This upright closes one end of a 150 mm deep cabinet on a laminating machine's side plate, from the cabinet's floor at 157 mm above ground to its top at 930 mm, and carries a control station and a crank's bearing. Given as distance out from the side plate and height above ground, it takes 22 mm devices at 42/825, 102/825, 72/762 and 72/705 mm; a legend plate over them with 3.5 mm tapping screws at 15 and 129 mm out, 664 and 854 mm high; and a snap-in bush for a 20 mm hole at 85/425 mm. The side plate has M6 threads 15 mm in from the cabinet's end, at heights of 207 and 795 mm, the floor and a front rail are welded to the upright, and 120 a year are built for dusty print halls.

Hands push buttons and turn a crank on this face, so a flat sheet 773 mm high would give too easily. Folded into a channel, 1.2 mm DC01 is stiff enough: the web is 150 mm wide, and a 25 mm flange along each long edge turns into the cabinet.

The flanges also do the joining. The rear one lies on the side plate, with 6.6 mm holes for the two M6 screws, so neither of these shows on the end face. The front one gives the front rail an edge to be welded to.

The web's holes are laser-cut in the flat, so those for the devices line up with the legend plate: four of 22.3 mm for the devices, four of 2.8 mm as pilots for the tapping screws, and one of 20 mm for the crank's bush.

DC01 folds and welds easily. Powder coating waits until the cabinet is welded, so the welds are covered too.

CAD program (build123d, mm):

```python
"""Feeder end.

x = 0 is its outer face, y = 0 the machine's middle, z = 0 the ground. The side plate's outer face is at y = -370, and distances out from it run toward -y.
"""

import math
from build123d import *

X, Y, Z = Vector(1, 0, 0), Vector(0, 1, 0), Vector(0, 0, 1)
CUT = Mode.SUBTRACT


def grid(us, vs, centre=(0, 0)):
    return [(centre[0] + u, centre[1] + v) for u in us for v in vs]


CLEAR = {3: 3.4, 4: 4.5, 5: 5.5, 6: 6.6, 8: 9, 10: 11, 12: 13.5}
IN, PLATE = 360, 10  # the side plates' inner faces from the middle; their thickness
OUT = IN + PLATE
DECK = 930  # top of the near cabinet
SHEET = 1.2
FLANGE = 25
FLOOR = 157
FRONT = -520
END_SCREWS_Z = (207, 795)
CONTROL_HOLE = 22.3
FEEDER_LEGEND = ((-507, -377), (656, 862))
FEEDER_CONTROLS = {(-472, 825): "Black", (-412, 825): "Black", (-442, 762): "Stop", (-442, 705): "Selector"}
PILE_FRONT = -300
STRIP = (5, 40)
GUIDE_BLOCK = (40, 56, 30)
GUIDE_X = PILE_FRONT - STRIP[0] - GUIDE_BLOCK[0] / 2
GUIDE_SCREW = (GUIDE_X, 425)
CRANK_Y = -455
CRANK_BUSH_D = 20
PLANES = {"x": Plane.YZ, "y": Plane.XZ, "z": Plane.XY}  # sketches are in (y, z), (x, z) and (x, y)
AXES = {"x": X, "y": Y, "z": Z}


def on(at, way=Z, x=None):
    """A place at a point, with its own z along way."""
    way = Vector(way)
    return Location(Plane(at, x or (Y if abs(way.X) > 0.01 else X), way))


def at_x(x, points):
    return [(x, y, z) for y, z in points]


def at_y(y, points):
    return [(x, y, z) for x, z in points]


def outline(corners):
    """A sketch inside corners (u, v) or (u, v, radius)."""
    points, turns, edges = [Vector(*c[:2]) for c in corners], [], []
    for k, (point, corner) in enumerate(zip(points, corners)):
        radius = corner[2] if len(corner) > 2 else 0
        if not radius:
            turns.append([point])
            continue
        back, ahead = (points[k - 1] - point).normalized(), (points[(k + 1) % len(points)] - point).normalized()
        half = math.acos(back.dot(ahead)) / 2
        reach, rise = radius / math.tan(half), radius / math.sin(half) - radius
        turns.append([point + back * reach, point + (back + ahead).normalized() * rise, point + ahead * reach])
    for turn, following in zip(turns, turns[1:] + turns[:1]):
        if len(turn) == 3:
            edges.append(Edge.make_three_point_arc(*turn))
        if (following[0] - turn[-1]).length > 1e-6:
            edges.append(Edge.make_line(turn[-1], following[0]))
    return Face(Wire(edges))


def sheet_faces(path, t, radius=None):
    """Both faces of a folded sheet's section. The metal lies left of the path; a corner's third number is its own inside radius."""
    points = [Vector(*p[:2]) for p in path]
    lefts = [Z.cross(b - a).normalized() for a, b in zip(points, points[1:])]
    this, other = [], []
    for k, (point, corner) in enumerate(zip(points, path)):
        before, after = lefts[max(k - 1, 0)], lefts[min(k, len(lefts) - 1)]
        across = point + (before + after) * (t / (1 + before.dot(after)))
        inside, turn = corner[2] if len(corner) > 2 else radius or t, before.cross(after).Z
        radii = (0, 0) if abs(turn) < 1e-9 else (inside + t, inside) if turn > 0 else (inside, inside + t)
        this.append((point.X, point.Y, radii[0]))
        other.append((across.X, across.Y, radii[1]))
    return this, other


def folded(path, t, radius=None):
    this, other = sheet_faces(path, t, radius)
    return outline(this + other[::-1])


def slab(sketch, axis, span, mode=Mode.ADD):
    """Extrudes a sketch along an axis, over span."""
    extrude(Pos(AXES[axis] * min(span)) * (PLANES[axis] * sketch), amount=abs(span[1] - span[0]), dir=AXES[axis], mode=mode)


def rods(d, starts, way, length, mode=Mode.ADD):
    with Locations(*[on(start, way) for start in starts]):
        Cylinder(d / 2, length, align=(Align.CENTER, Align.CENTER, Align.MIN), mode=mode)


def holes(d, mouths, way, depth):
    rods(d, mouths, way, depth, CUT)


def legend_screws(legend):
    us, vs = legend
    return grid((us[0] + 8, us[1] - 8), (vs[0] + 8, vs[1] - 8))


def near_upright(toward, front_flange):
    """A channel with its web at x = 0 and its flanges toward +x or -x."""
    path = [(toward * FLANGE, -OUT), (0, -OUT), (0, FRONT), (toward * front_flange, FRONT)]
    slab(folded(path[::toward], SHEET), "z", (FLOOR, DECK))
    holes(CLEAR[6], at_y(-OUT, grid([toward * 15], END_SCREWS_Z)), -Y, SHEET)


with BuildPart() as end:
    near_upright(-1, FLANGE)
    holes(CONTROL_HOLE, at_x(0, FEEDER_CONTROLS), -X, SHEET)
    holes(2.8, at_x(0, legend_screws(FEEDER_LEGEND)), -X, SHEET)
    holes(CRANK_BUSH_D, [(0, CRANK_Y, GUIDE_SCREW[1])], -X, SHEET)

result = end.part
```
